- Job: keep the inner rings of two thin ball bearings apart in a driven wheel, so that they can be clamped together on a fixed hollow axle.
- The axle's seat is 119.98 mm across.
- Measured from the face of the first inner ring, the second begins at 24 mm.
- Inner rings reach 135 mm across; beyond that the bearing turns. The wheel hub turns too, with a 143 mm bore between the bearings; the shoulder there holds their outer rings 24 mm apart.
- A retaining plate clamps the stack with about 16 kN. The wheel's load does not pass through this piece.
- Greased space behind a lip seal.
- Make 6 a year.

Only the ring's length matters to the bearings: 24 mm, with both ends parallel, or clamping would tilt the thin inner rings. It is turned to within 0.05 mm of the hub's shoulder as measured, since with a shorter ring the clamp would press the balls sideways.

The bore is 120.3. It slides over the axle with 0.16 mm all round and locates nothing, since the bearings are already centred on the seat. The outside is 128, which stays 3.5 mm inside the turning part of the bearing and leaves a wall of 3.85.

After chamfers of 0.5 the end faces run from 121.3 to 127 across, 1,110 mm². The clamp presses on them with 16,000 / 1,110 = 14 MPa, low for any steel.

It is turned from C45 tube, so little metal is cut away, and blackened against rust before the grease reaches it.

The part in CadQuery (millimetres):

```python
"""Bearing spacer."""

import cadquery as cq

WHEEL_BEARING = (120, 150, 16)
BEARING_X = (-26, 14)
BEARING_SPACER = (120.3, 128)

SPACER_L = BEARING_X[1] - BEARING_X[0] - WHEEL_BEARING[2]

result = (
    cq.Workplane("XY")
    .circle(BEARING_SPACER[1] / 2)
    .circle(BEARING_SPACER[0] / 2)
    .extrude(SPACER_L)
    .edges("%CIRCLE")
    .chamfer(0.5)
)
```
